- Job: one of two uprights that carry the load deck of an indoor delivery robot in the middle of its length.
- Foot: on a base plate whose top is the datum, z 0.
- Head: under a steel cap 20 mm wide, with its underside at z 206.
- Beside it: a frame wall, whose inner face is 79 mm from the robot's centre line. The post is to be joined to it.
- Between the two posts: a cross tie 118 mm long, centred, at z 92 to 112.
- Load, taking one post alone as the worst case: 1,000 N down, and 170 N sideways at the head when the robot brakes.
- Quantity: 800 a year.

Sideways load decides this post, not weight. 170 N at a height of 206 mm bends the foot with 35 N m. A square tube of 20 × 20 × 2 mm has a section modulus of about 725 mm³, so the stress is 48 N/mm², a fifth of what S235 yields at. The 1,000 N spread over 137 mm² add only 7 N/mm².

The 20 mm width also follows from the neighbours. With its outer face on the wall at 79 mm, the inner face comes to 59 mm, where the 118 mm tie ends, and the cap covers the tube's full width. Flat sides give the wall and the tie a full face to weld to, which a round tube would not.

It is sawn square to 206 mm from stock tube and has no holes, so a saw stop is the only tooling.

The part in CadQuery (millimetres):

```python
"""Long post, drawn lying along x about its middle; in the robot it stands upright.

The heights below count from the floor, which lies 100 under the base plate's top.
"""

import cadquery as cq

SHELL_HIGH = (369, -352, 0)
BASE_Z = 100
TUBE, TUBE_WALL, CAP_T = 20, 2, 8
RAIL_H = 25
RAIL_Z = SHELL_HIGH[0] - RAIL_H
CROSS, FOOT_T = 25, 5  # height of the cross tube under the deck's rails, and of its welded foot, which rests on the post's cap
CROSS_Z = RAIL_Z - CROSS
POST_Z = CROSS_Z - FOOT_T
LONG_POST_L = POST_Z - CAP_T - BASE_Z
length = LONG_POST_L
size = TUBE

bore = (
    cq.Workplane("XY")
    .box(length, size - 2 * TUBE_WALL, size - 2 * TUBE_WALL)
    .edges("|X")
    .fillet(1)
)
tube = cq.Workplane("XY").box(length, size, size).edges("|X").fillet(3).cut(bore)

result = tube
```
